- Forms the mouth of a coolant filter's housing. A lid closes it, and a basket is drawn out through it.
- Datum: the face on which the lid seats, on the housing's axis.
- Lid: 122 mm across, with an 87.7 mm spigot that enters 4 mm. Its six M4 screws stand on a 110 mm circle and reach 8 mm past the face.
- Seal between them: an O-ring of 90 mm bore and 3 mm cord, squeezed by 20%. It mustn't grip the lid once the screws are out.
- The basket's rim is 87 mm.
- Behind: a 101.6 × 2 mm stainless tube, welded on.
- A pan's floor lies 70 mm below the axis.
- 25% glycol, 6.6 bar at worst.
- 400 a year, one in each unit.

Pressure acts out to the seal's 96 mm outer edge: 0.66 × 7,238 mm² = 4.8 kN, or 796 N for each screw. The flange is 316, turned from hollow bar, 124 mm across and 16 thick.

The bore is 88 mm, which passes the basket's rim and centres the lid's spigot. A step 96 mm across and 2.4 deep in the face takes the O-ring. Pressure pushes the ring outwards against the step's wall, and as it is squeezed face to face, it doesn't grip the lid.

Six M4 holes, 10 mm deep, take the 8 mm of screw and leave 6 mm of solid metal behind. They keep 5 mm of metal to the seal's step and 5 to the rim. They are drilled and tapped after the flange is welded to its tube, so that the weld can't shift them.

The part in FreeCAD (millimetres):

```python
"""Filter flange. Its back, which is welded to the tube, is at z = 0; the lid seats on the face at z = 16, the brief's datum."""

import math

import FreeCAD as App
import Part
from FreeCAD import Vector

LID_PCD = 110
FILTER_BORE = 88
FILTER_FLANGE_D = 124
FILTER_FLANGE_T = 16
LID_RING = (90, 3)  # a face seal, which leaves the lid free once its screws are out
SQUEEZE = 0.2

LID_RING_R, LID_RING_H = LID_RING[0] / 2 + LID_RING[1], LID_RING[1] * (1 - SQUEEZE)
LID_THREAD_L = 10

flange = Part.makeCylinder(FILTER_FLANGE_D / 2, FILTER_FLANGE_T)

cuts = [
    Part.makeCylinder(FILTER_BORE / 2, FILTER_FLANGE_T + 2, Vector(0, 0, -1)),
    Part.makeCylinder(LID_RING_R, LID_RING_H + 1, Vector(0, 0, FILTER_FLANGE_T - LID_RING_H)),
]
for i in range(6):
    a = math.radians(60 * i)
    pos = Vector(LID_PCD / 2 * math.cos(a), LID_PCD / 2 * math.sin(a), FILTER_FLANGE_T - LID_THREAD_L)
    cuts.append(Part.makeCylinder(4 / 2, LID_THREAD_L + 1, pos))

for c in cuts:
    flange = flange.cut(c)

result = flange.removeSplitter()
Part.show(result)
```
